A gas-hose stay on a robot's elbow is a 15.9 mm steel rod that stands in a hole through a 9.5 mm steel plate, and it needs a brace so that shaking doesn't work its foot loose. From the centre of its foot, 1 mm above the plate's underside, the stay rises 33 mm, slopes up to a point 171 mm ahead and 166 mm high, then runs level to the hoses 419 mm ahead, where they pull down with 60 N. The plate has free space for a second foot, in a 12.8 mm through hole, 140 mm behind the stay's and about 14 mm to one side; sparks and weather-grade dirt are normal, and 300 braces a year are wanted.

Left alone, the stay's foot would take 60 × 0.419 = 25 N m at its weld with every shake. A second leg behind it turns most of that into push and pull at two feet.

The brace is 12.7 mm S355 rod, cold bent twice at 25 mm radius and welded at both ends. It rises out of the plate, runs forward at 15° to it, then follows the stay's slope for about 51 mm. There the rods touch side by side, which gives two long, easy weld runs instead of a fitted end.

With the feet taken as hinges, the brace's line passes 58 mm from the stay's foot, so it pulls with 25 / 0.058 = 430 N. The lower bend lies up to 25.5 mm off that line and sees 430 × 25.5 / 201 = 55 MPa, well below the 355 MPa yield.

The part in build123d (millimetres):

```python
"""Stay brace. Takes the bending off the weld at the front stay's foot.

The front stay is the one that carries the gas hoses; the centre of its foot is at (88, 25, 1).
x points ahead, and z = 0 is the plate's underside.
"""

from build123d import *

ROD = 12.7
STOUT_ROD = 15.875
ROD_BEND = 25
FRONT_STAY = [(88, 25, 1), (88, 25, 34), (259, 25, 167), (507, 25, 167), (507, -24, 167)]
BRACE_FOOT, BRACE_LAP = (-52, FRONT_STAY[0][1] + (ROD + STOUT_ROD) / 2), (0.42, 0.68)  # the brace lies along this part of the front stay's slope
STAY_BRACE = [(*BRACE_FOOT, 1), (*BRACE_FOOT, 32)] + [(x, BRACE_FOOT[1], z) for k in BRACE_LAP for x, _, z in [Vector(FRONT_STAY[1]) * (1 - k) + Vector(FRONT_STAY[2]) * k]]
corners = STAY_BRACE
d = ROD

with BuildPart() as rod:
    with BuildLine():
        FilletPolyline(*corners, radius=ROD_BEND)
    with BuildSketch(Plane(corners[0])):
        Circle(d / 2)
    sweep()

result = rod.part
```
